- Holds the free end of an oil cooler, about 1.1 kg, steady in a pump's sump against the oil stream and transport shocks.
- Datum: the cover's joint face z 0, x across, y up; mm.
- Ten 10 mm copper tubes pass along z at (−125, −60), (−102, −79.3), (−86, −60.1), (−60, −75.1), (−40.8, −59.1), (−14.8, −74.1), (1.2, −93.2), (−28.8, −93.2), (−53.7, −95.4), (−83.2, −90.2).
- The tubes' bends begin at z 23; their fins start at z 28.
- Two cast lugs with M6 threads, faces at z 28: (−148.5, −17.2) and (68.2, −97.5).
- Housing wall: radius 113 about x ±51, flat between.
- Hot PFPE oil, to about 95 °C.
- 800 a year.

Between the bends and the fins there are 5 mm, so a flat plate of 4 mm fits and lands directly on the lugs at z 28. One plate through all ten tubes ties them into a block, and none can swing by itself in the stream.

The tubes are brazed into 10.2 mm holes, a gap of 0.1 mm all round that draws the filler in. Stainless steel stays stiff through the furnace, where copper goes soft.

The outline covers the tube field and grows two ears, 17 mm wide, out to the lugs: one upward at the left, one along the floor at the right. Each has a 6.6 mm hole for its M6 screw. The inner corners where the ears leave the plate have 10 mm radii, since shocks bend them there. A large curve at the lower left follows the housing wall.

Everything is in one plane, so it is laser cut and tumbled, with no bending or milling.

The model, in CadQuery:

```python
"""Coil stay. The cooler's end plate, brazed to every pass; its two ears are screwed to the cover.
Here z 0 is the face toward the tubes' bends, which lies 24 mm from the cover's joint face; x and y are the cover's."""

from itertools import accumulate
from math import cos, radians, sin
import cadquery as cq

CENTRES = 102
PITCH_R = CENTRES / 2
M6_CLEAR = 6.6
BRAZE_GAP = 0.1
COIL_D = 10
FIRST_PASS, PASS_HEADINGS = (-125, -60), (-40, 50, -30, 40, -30, -50, 180, 185, 170)  # the cooler's tubes, and the way from each to the next
HAIRPIN_PITCH = 30
RETURN_PITCH = 25
STAY_OUTLINE = [(77, -106, 6), (77, -89, 6), (22, -89, 10), (-22, -45, 4), (-140, -45, 10), (-140, -9, 6), (-157, -9, 6), (-157, -28, 10), (-112, -106, 105)]
STAY_ANGLES, STAY_SCREW_R, STAY_T = (190, 280), 99, 4


def on_oval(radius, angle):
    """The point at that radius and angle from the housing wall's nearer centre, at x 51 or -51."""
    side = 1 if cos(radians(angle)) > 0 else -1
    return side * PITCH_R + radius * cos(radians(angle)), radius * sin(radians(angle))


def step(length, heading):
    return cq.Vector(length * cos(radians(heading)), length * sin(radians(heading)))


PASS_STEPS = [step((HAIRPIN_PITCH, RETURN_PITCH)[k % 2], heading) for k, heading in enumerate(PASS_HEADINGS)]
PASSES = list(accumulate(PASS_STEPS, initial=cq.Vector(*FIRST_PASS)))
STAY_HOLES = [on_oval(STAY_SCREW_R, angle) for angle in STAY_ANGLES]


def outline(points):
    """A closed sketch; a third number rounds that corner."""
    corners = [p[:2] for p in points]
    sketch = cq.Sketch().polygon(corners + corners[:1])
    for p in points:
        if len(p) > 2:
            corner = cq.selectors.NearestToPointSelector((p[0], p[1], 0))
            sketch = sketch.reset().vertices(corner).fillet(p[2])
    return sketch.reset()


stay = (
    cq.Workplane("XY")
    .placeSketch(outline(STAY_OUTLINE))
    .extrude(STAY_T)
    .faces(">Z")
    .workplane(origin=(0, 0, 0))
    .pushPoints([(p.x, p.y) for p in PASSES])
    .hole(COIL_D + 2 * BRAZE_GAP)
    .pushPoints(STAY_HOLES)
    .hole(M6_CLEAR)
)

result = stay
```
